Needed: the head of a robot pedestal, 400 a year. The robot's cast foot is screwed to it and must sit in the same place each time.

Interfaces, from the robot's vertical axis:
- Robot foot: 375 mm square. Four M16 screws on a 335 mm square reach 26 mm below its face.
- Two 12 mm pins at (−130, −170) and (130, −170) mm, along the foot's sides. They are 30 mm long and stand 14 mm into the foot.
- Column below: square hollow section, 400 × 400 × 8 mm.

Loads at the face: 4,500 N·m tilting and 3,000 N·m twisting, both reversing. The face must be flat in the finished pedestal, since a rocking foot shows at the tool, over 1.5 m away.

Thickness follows from the screws: they reach 26 mm down, so a 28 mm plate gives them full thread without nuts inside the column. Tilting about the foot's far edge loads two screws with 4,500 / 0.355 = 12.7 kN, 6.3 kN each, which M16 threads in S235 hold easily.

The plate is 460 mm square, 30 mm wider than the column on each side, which leaves a ledge for the weld. Its corners are cut off by 30 mm. Plasma cutting suits this thickness and a rough edge does no harm.

Welding pulls a plate out of flat, so the face is milled afterwards, and the holes are reamed and tapped only then. The pin holes are 11.98 mm, a press fit, and 18 mm deep for the 16 mm of pin. A 240 mm hole in the middle saves 10 kg.

The part in OpenSCAD (millimetres):

```openscad
// Pedestal top.

$fn = 96;
eps = 0.01;

GRIP = 0.02;  // interference of a pin in its hole
PEDESTAL_TOP = 460;
PEDESTAL_TOP_T = 28;
PEDESTAL_CORNER = 30;
PEDESTAL_ROUND = 3;
PEDESTAL_HOLE = 240;
FOOT_BOLTS = 335;
FOOT_BOLT_D = 16;
DOWEL_SPAN = 260;
DOWEL_OFFSET = 170;
DOWEL_D = 12;
DOWEL_DEPTH = 18;

function four(w, h) = [for (s = [[1, -1], [1, 1], [-1, 1], [-1, -1]]) [s.x * w / 2, s.y * h / 2]];

FOOT_HOLES = four(FOOT_BOLTS, FOOT_BOLTS);
DOWEL_HOLES = [for (i = [-1, 1]) [i * DOWEL_SPAN / 2, -DOWEL_OFFSET]];

// A square with cut corners, each edge of the cut rounded
module pedestal_outline() {
    a = PEDESTAL_TOP / 2;
    b = a - PEDESTAL_CORNER;
    offset(r = PEDESTAL_ROUND)
        offset(delta = -PEDESTAL_ROUND)
            polygon([[b, -a], [a, -b], [a, b], [b, a], [-b, a], [-a, b], [-a, -b], [-b, -a]]);
}

// A blind hole down from z = 0, with a shallow conical floor below its depth
module reamed(d, depth) {
    r = d / 2;
    rotate_extrude()
        polygon([[0, -depth - r * tan(20)], [r, -depth], [r, eps], [0, eps]]);
}

difference() {
    translate([0, 0, -PEDESTAL_TOP_T])
        linear_extrude(PEDESTAL_TOP_T)
            difference() {
                pedestal_outline();
                circle(d = PEDESTAL_HOLE, $fn = 288);

                // foot bolts
                for (p = FOOT_HOLES)
                    translate(p) circle(d = FOOT_BOLT_D);
            }

    // dowels
    for (p = DOWEL_HOLES)
        translate(p) reamed(DOWEL_D - GRIP, DOWEL_DEPTH);
}
```
